The waist of a robot arm is stopped by a loose slider caught between two identical blocks in a ring track, which runs from radius 90 to 116 mm about the waist axis. One block stands on the track's floor and the other hangs from the turning shoulder, whose flat underside is 43 mm above that floor, and the two must pass over each other; each seat offers two M8 threads at radius 103, 9.5° either side of the block's middle, and between them a reamed hole for a 10 mm dowel, which is pressed into the block and stands 9 mm out of it. Each end of a block carries a urethane buffer 25 mm long, 23 wide and 19 high on a central M4 screw, with its outer face 34° from the middle, and takes the drive's peak of 395 N m from either side; 400 blocks a year.

At radius 103 mm, 395 N m is a push of 3.8 kN along the track. I let the dowel take it: 3,800 N over 78.5 mm² is 48 MPa in shear, and the two M8 screws clamp. The push is square to the buffer, so its line passes 11 mm from the dowel and turns the block about it with 43 N m. The screws hold that by friction, 1.3 kN each at 17 mm from the dowel. At a friction of 0.15 this asks 8.5 kN of clamping from each, and an M8 tightened to 20 N m gives about 12.

The block is a piece of a ring, from radius 91.5 to 115, so it clears both track walls. At 20 mm high, two of them fill 40 of the 43 mm and pass with 3 to spare. The screw heads sink 9 mm so that nothing stands proud, which leaves 11 mm under them.

The ends are not radial cuts: each is parallel to the radius through its buffer's middle, so that the buffer lies evenly in the track. On a radial end its outer corner would reach radius 117 and foul the wall at 116. Taking two buffer half-lengths off the 34° puts these faces at about 20° from the middle. Each has an M4 thread 7 mm deep, 10.5 above the seat.

It is milled from 6061, drilled, and reamed for the dowel. Being symmetrical, the same piece serves floor and shoulder.

CAD program (FreeCAD, mm):

```python
"""J1 stop block."""

import math
import FreeCAD as App
import Part
from FreeCAD import Vector

X, Y, Z = Vector(1, 0, 0), Vector(0, 1, 0), Vector(0, 0, 1)
PITCH = {4: 0.7}
CLEAR = {8: 9}
SINK = {8: 14}

BOTH = (-1, 1)
BLOCK_GRIP = 11
BLOCK_DOWEL = (10, 20)
TRACK_R = 103

# A dowelled block with a urethane buffer at each end. It lies evenly about X, and the buffers' faces are at plus and minus half.
radius, width, height, buffer_l, half, screw, spread = TRACK_R, 23, 20, 25, 34, 8, 9.5

# The angle from a buffer's face to its middle.
lean = math.degrees(math.asin(buffer_l / 2 / radius))


def polar(r, angle, z=0):
    return App.Rotation(Z, angle).multVec(Vector(r, 0, z))


def tap_drill(d, depth):
    """A tapped hole with its pilot drill's tip, from its mouth at the origin down along -Z."""
    pilot_r, pilot_depth = (d - PITCH[d]) / 2, depth + 3 * PITCH[d]
    tip = pilot_depth + pilot_r * math.tan(math.radians(20))
    profile = [(0, 0), (d / 2, 0), (d / 2, -depth), (pilot_r, -depth), (pilot_r, -pilot_depth), (0, -tip), (0, 0)]
    outline = Part.makePolygon([Vector(r, 0, z) for r, z in profile])
    return Part.Face(outline).revolve(Vector(0, 0, 0), Z, 360)


def block_outline():
    """A piece of a ring whose ends lie flat against the buffers."""
    inner, outer = radius - width / 2, radius + width / 2 + 0.5
    inner_end, outer_end = [half - lean - math.degrees(math.asin(buffer_l / 2 / r)) for r in (inner, outer)]
    a, b = polar(inner, -inner_end), polar(outer, -outer_end)
    c, d = polar(outer, outer_end), polar(inner, inner_end)
    return Part.Face(Part.Wire([
        Part.LineSegment(a, b).toShape(),
        Part.Arc(b, Vector(outer, 0, 0), c).toShape(),
        Part.LineSegment(c, d).toShape(),
        Part.Arc(d, Vector(inner, 0, 0), a).toShape(),
    ]))


block = block_outline().extrude(Z * height)

# screw_holes
for s in BOTH:
    block = block.cut(Part.makeCylinder(CLEAR[screw] / 2, height, polar(radius, s * spread)))
    block = block.cut(Part.makeCylinder(SINK[screw] / 2, height - BLOCK_GRIP, polar(radius, s * spread, BLOCK_GRIP)))

# dowel_hole
block = block.cut(Part.makeCylinder(BLOCK_DOWEL[0] / 2, height, Vector(radius, 0, 0)))

# buffer_taps
for s in BOTH:
    turn = App.Rotation(Z, s * (half - lean))
    at = turn.multVec(Vector(radius, -s * buffer_l / 2, (height + 1) / 2))
    out = turn.multVec(Y * s)
    tap = tap_drill(4, 7)
    tap.Placement = App.Placement(at, App.Rotation(Z, out))
    block = block.cut(tap)

result = block
Part.show(result)
```
